This is the foot and column of a bench-mounted robot arm; we need 200 a year, for dry indoor use. Heights count from the bench, angles from the supply socket. The bench has four M6 threads at 45° and every 90°, and two 5 mm dowels at 90° and 270°, all on a 112 mm circle. The first joint hangs in from the top: its 80 mm ring, 8 mm wide, ends just under a seam at 115 mm, with a 3 mm clocking pin at 90°, 111.7 mm up, and ten radial M3 threads at 109.8 mm, 32° apart, the nearest 36° either side of the pin. Below the ring it is 77.6 mm across and reaches down to 49 mm. A 90 mm rubber band, 17 mm wide, covers the seam. The M12 × 1 supply socket, with a 15 mm bezel, sits 10 mm up. A 102 mm cover, 3 mm thick, closes the underside with twelve M3 screws on a 92 mm circle. The shoulder joint tilts the base with up to 107 N m.

The base is a hollow column on a broad foot, so it is sand cast in A356 round one core, then machined where it mates. The room inside is 83 mm across, which leaves 3.5 mm of wall at the top. That tube has a section modulus near 19,800 mm³, so 107 N m gives about 5.4 MPa.

The top is bored 80 mm, with a 1 mm shoulder that the joint's ring stops on. Ten countersunk holes take the radial screws, and a slot takes the pin. Outside, the end is machined down to 87.4 mm as a seat for the band.

The foot flares to 128 mm. Each bench bolt stands in a 14 mm wide recess with drafted sides, spot-faced to leave 12 mm of metal under the head. The cover lies in a 3.3 mm recess, so it never touches the bench. The socket gets a flat seat and a threaded bore through the thick rim.

CAD program (FreeCAD, mm):

```python
"""Base."""

import math
import FreeCAD as App
import Part
from FreeCAD import Vector

J1_HEIGHT = 115
SEAM_GAP = 0.6
BAND_PLAY = 0.2
BAND_DEPTH = 1.3
RING_WIDTH, LEDGE_WIDTH, LEDGE_DEPTH, LEDGE_RUN_OUT, LEAD_IN = 8, 1, 3, 2.4, 0.4
RADIAL_SCREW_MARGIN = 2.2
HEAD_SUNK = 0.1
PIN_SLOT_WIDTH = 3.1
PIN_SLOT_DEPTH = 5.2
PITCH = {2.5: 0.45, 3: 0.5, 4: 0.7, 5: 0.8, 6: 1, 10: 0.75, 12: 1, 17: 1, 20: 1}  # fine threads from M10 on
CLEARANCE = {2.5: 2.9, 3: 3.4, 4: 4.5, 5: 5.5, 6: 6.6}
CONE_HEAD = 2.24  # ISO 10642: head diameter over thread diameter
DRILL_POINT = 118

SKIN_R = 45  # the links at this joint
BAND_WIDTH = 17
FIT_R = 40  # pilot rings of housing and drum
RIM_ANGLES = tuple(range(36, 325, 32))  # screws round each pilot ring, in degrees from its clocking pin
SCREW = 3
COLLAR_R = SKIN_R - BAND_DEPTH
GROOVE = BAND_WIDTH / 2 + BAND_PLAY
SCREW_AT = SCREW + RADIAL_SCREW_MARGIN

AIR = 0.5  # between neighbours that must not touch
FOOT_R, COLUMN_HEIGHT = 64, J1_HEIGHT - GROOVE
FLARE = ((63.5, 17.5, 8), (48, 35, 20), (46, 58, 120))  # radius, height and blend of each corner between foot and column
FOOT_BOLT_R, FOOT_BOLT, FOOT_ANGLES, RECESS_WIDTH, RECESS_FLOOR, SPOT_FACE_D = 56, 6, (45, 135, 225, 315), 14, 12, 12
FOOT_DOWEL_D, FOOT_DOWEL_DEPTH, FOOT_DOWEL_ANGLES = 5, 8, (90, 270)
BASE_ROOM_R = 41.5
COVER_R, COVER_THICKNESS, COVER_RECESS, COVER_PLAY, COVER_BOLT_R, COVER_SCREWS = 51, 3, 3.3, 0.3, 46, 12
COVER_SCREW, COVER_SCREW_LENGTH = 3, 8
SOCKET_HEIGHT = 10
SOCKET_THREAD = 12
BEZEL_WIDTH = 2
SOCKET_LENGTH = 10
SOCKET_SEAT_D = 15.5
SOCKET_SEAT_R = FOOT_R - BEZEL_WIDTH - 0.3

X, Y, Z = Vector(1, 0, 0), Vector(0, 1, 0), Vector(0, 0, 1)


def polar(r, angle, z=0):
    return Vector(r * math.cos(math.radians(angle)), r * math.sin(math.radians(angle)), z)


def evenly(count, first=0):
    return [first + k * 360 / count for k in range(count)]


def between(count):
    return evenly(count, 180 / count)


def revolved(corners):
    """The solid that an outline of (r, z) corners sweeps about Z."""
    points = [Vector(r, 0, z) for r, z in corners]
    return Part.Face(Part.makePolygon(points + points[:1])).revolve(Vector(0, 0, 0), Z, 360)


def on_face(r, angles, z, up=1):
    """Places on a circle, their Z axes pointing out of a face that looks up (1) or down (-1)."""
    return [App.Placement(polar(r, a, z), App.Rotation(X, 0 if up > 0 else 180)) for a in angles]


def on_rim(r, angles, z):
    """Places round a cylinder, their Z axes pointing outward."""
    return [App.Placement(Vector(0, 0, 0), App.Rotation(Z, a)) * App.Placement(Vector(r, 0, z), App.Rotation(Y, 90))
            for a in angles]


def point_length(d, angle=DRILL_POINT):
    return d / 2 / math.tan(math.radians(angle / 2))


def tap_depths(size, reach):
    """For a screw that reaches so far in: the depth of the thread, and of the core hole's full diameter."""
    return reach + 1.5 * PITCH[size], reach + 3.2 * PITCH[size]


def tapped(size, reach):
    """The room of a blind tapped hole, down from the origin."""
    core, (thread, depth) = size - PITCH[size], tap_depths(size, reach)
    return revolved([(0, 1), (size / 2, 1), (size / 2, -thread), (core / 2, -thread), (core / 2, -depth),
                     (0, -depth - point_length(core))])


def drilled(d, depth):
    return revolved([(0, 1), (d / 2, 1), (d / 2, -depth), (0, -depth - point_length(d))])


def countersunk(size, depth, sunk=0):
    """The room of a clearance hole whose countersink takes the head so far under the origin."""
    head, hole = CONE_HEAD * size / 2 + sunk, CLEARANCE[size] / 2
    return revolved([(0, 0.1), (head + 0.1, 0.1), (hole, hole - head), (hole, -depth), (0, -depth)])


def cut(shape, room, places):
    """Takes the room away from the shape at each place."""
    return shape.cut([room.transformed(place.toMatrix()) for place in places])


def blend_points(before, corner, after, radius):
    """Start, middle and end of the arc that rounds a corner."""
    a, b = (before - corner).normalize(), (after - corner).normalize()
    half = a.getAngle(b) / 2
    reach = radius / math.tan(half)
    middle = (a + b).normalize() * (radius / math.sin(half) - radius)
    return corner + a * reach, corner + middle, corner + b * reach


def foot_recess():
    """The room over a foot bolt, open outward, its walls leaning out by 1.5 degrees."""
    height = 30
    low = RECESS_WIDTH / 2
    high = low + height * math.tan(math.radians(1.5))
    end = Part.makeCone(low, high, height, Vector(0, 0, 0), Z, 180).rotated(Vector(0, 0, 0), Z, 90)
    section = Part.makePolygon([Vector(0, -low, 0), Vector(0, low, 0), Vector(0, high, height),
                                Vector(0, -high, height), Vector(0, -low, 0)])
    return end.fuse(Part.Face(section).extrude(Vector(20, 0, 0))).removeSplitter()


def base_body():
    """The base's outer body: foot, flare and column, with the recesses for its four bolts."""
    corners = [Vector(FOOT_R, 0, 0), *[Vector(r, 0, z) for r, z, blend in FLARE], Vector(SKIN_R, 0, COLUMN_HEIGHT)]
    edges, last = [], corners[0]
    for k, (r, z, blend) in enumerate(FLARE):
        start, middle, end = blend_points(corners[k], corners[k + 1], corners[k + 2], blend)
        edges += [Part.LineSegment(last, start).toShape(), Part.Arc(start, middle, end).toShape()]
        last = end
    edges += Part.makePolygon([last, corners[-1],
                               Vector(BASE_ROOM_R, 0, COLUMN_HEIGHT), Vector(BASE_ROOM_R, 0, COVER_RECESS),
                               Vector(COVER_R + COVER_PLAY, 0, COVER_RECESS), Vector(COVER_R + COVER_PLAY, 0, 0),
                               corners[0]]).Edges
    body = Part.Face(Part.Wire(edges)).revolve(Vector(0, 0, 0), Z, 360)
    body = body.rotated(Vector(0, 0, 0), Z, FOOT_ANGLES[0])  # the seam of the flare's faces lies in a recess
    return cut(body, foot_recess(), [App.Placement(polar(FOOT_BOLT_R, a, RECESS_FLOOR + AIR), App.Rotation(Z, a))
                                     for a in FOOT_ANGLES])


def collar():
    """The machined end of a link, with the band's seat outside, the module's pilot inside and the slot for the clocking pin."""
    stop, end, inner = SEAM_GAP / 2 + RING_WIDTH, GROOVE + LEDGE_DEPTH, FIT_R - LEDGE_WIDTH
    # Behind its shoulder a collar runs out into the wall at 45 degrees.
    ring = revolved([(FIT_R + LEAD_IN, SEAM_GAP / 2), (FIT_R, SEAM_GAP / 2 + LEAD_IN), (FIT_R, stop), (inner, stop),
                     (inner, end), (inner + LEDGE_RUN_OUT, end + LEDGE_RUN_OUT), (COLLAR_R, GROOVE + 1),
                     (COLLAR_R, SEAM_GAP / 2)])
    return ring.cut(Part.makeBox(8, PIN_SLOT_WIDTH, 2 * PIN_SLOT_DEPTH,
                                 Vector(FIT_R - 3, -PIN_SLOT_WIDTH / 2, -PIN_SLOT_DEPTH)))


# X of the port points along +Y, and its Z down into the column
BASE_PORT = App.Placement(Vector(0, 0, J1_HEIGHT), App.Rotation(Vector(1, 1, 0), 180))

part = base_body().fuse(collar().transformed(BASE_PORT.toMatrix())).removeSplitter()
# the countersunk holes under the band
part = cut(part, countersunk(SCREW, COLLAR_R - FIT_R + 0.5, HEAD_SUNK),
           [BASE_PORT * spot for spot in on_rim(COLLAR_R, RIM_ANGLES, SCREW_AT)])
part = cut(part, Part.makeCylinder(SPOT_FACE_D / 2, 2), on_face(FOOT_BOLT_R, FOOT_ANGLES, RECESS_FLOOR))
part = cut(part, drilled(CLEARANCE[FOOT_BOLT], RECESS_FLOOR + 1), on_face(FOOT_BOLT_R, FOOT_ANGLES, 0, -1))
part = cut(part, drilled(FOOT_DOWEL_D, FOOT_DOWEL_DEPTH), on_face(FOOT_BOLT_R, FOOT_DOWEL_ANGLES, 0, -1))
part = cut(part, tapped(COVER_SCREW, COVER_SCREW_LENGTH - COVER_THICKNESS),
           on_face(COVER_BOLT_R, between(COVER_SCREWS), COVER_RECESS, -1))
socket = revolved([(0, 5), (SOCKET_SEAT_D / 2, 5), (SOCKET_SEAT_D / 2, 0), (SOCKET_THREAD / 2, 0),
                   (SOCKET_THREAD / 2, -SOCKET_LENGTH - 2), (SOCKET_THREAD / 2 - 0.5, -SOCKET_LENGTH - 2),
                   (SOCKET_THREAD / 2 - 0.5, -25), (0, -25)])
part = cut(part, socket, on_rim(SOCKET_SEAT_R, [0], SOCKET_HEIGHT))

result = part.removeSplitter()
Part.show(result)
```
